- Two shanks of a walker swing side by side as one leg. A spacer already joins them with one screw at each end; this piece must stop them from creeping out of step about those screws.
- Datum: midway between the shanks, 10 mm below the spacer's axis, on the shanks' front faces.
- Each shank offers a 1 mm aluminium flange, from 5.5 to 17.5 mm out from the middle and flat as far as 15 mm, where its bend begins, with a 3.2 mm hole 9.5 mm out at datum height.
- Each knee's own stop carries its foot's landing; only small swing loads pass here.
- Room: no wider than the shanks' outer sides, 35 mm.
- It swings with the legs, so keep it light. Indoors, 40 a year.

A flat plate across both front faces is enough. The spacer's screws run parallel to the knee axis, so alone they hold the shanks in step only by friction. Screws from the front, 10 mm lower, take away that freedom.

I cut it from 1 mm aluminium, the gauge of the flanges it lies on. It measures 31 x 11.5 mm, so it overlaps each flange by 10 mm, 9.5 mm of that on the flat, and stays 2 mm inside the shanks' outer sides. The corners are rounded to 0.5 mm.

Two 3.2 mm holes, 19 mm apart, match the shanks and take M3 screws with lock nuts. A third hole lies in the middle. Above the holes runs a row of 15 ticks at 1.6 mm pitch, 0.3 mm deep. The laser cuts outline and holes from one file, and no bend is needed.

CAD program (OpenSCAD, mm):

```openscad
// Tie plate. Lies flat, its ticks upward.

$fn = 96;

INNER_X = 11;
BLOCK = 11;  // square section of tangs, knees and feet
HALF = BLOCK / 2;
SHEET = 1;
BAR_HOLE = 3.2;
GAUGE = 8;
FACE = HALF + SHEET;  // outside of a flange, from its own shank's centre line
ROW = GAUGE - FACE;  // a row of holes, off the centre line
TIE_L = 31;
TIE_ABOVE = 6.5;
TIE_BELOW = 5;
TIE_R = 0.5;
TICKS = 15;
TICK_PITCH = 1.6;
TICK_W = 0.2;
TICK_L = 2.2;
TICK_DEPTH = 0.3;
TICK_Z = 4;

eps = 0.01;

module outline() {
    translate([0, (TIE_ABOVE - TIE_BELOW) / 2])
        offset(r = TIE_R)
            square([TIE_L - 2 * TIE_R, TIE_ABOVE + TIE_BELOW - 2 * TIE_R], center = true);
}

module ticks() {
    for (i = [0 : TICKS - 1])
        translate([(i - (TICKS - 1) / 2) * TICK_PITCH - TICK_W / 2, TICK_Z - TICK_L / 2, SHEET - TICK_DEPTH])
            cube([TICK_W, TICK_L, TICK_DEPTH + eps]);
}

module plate() {
    difference() {
        linear_extrude(height = SHEET)
            difference() {
                outline();
                for (i = [-1 : 1])
                    translate([i * (INNER_X - ROW), 0])
                        circle(r = BAR_HOLE / 2);
            }
        ticks();
    }
}

plate();
```
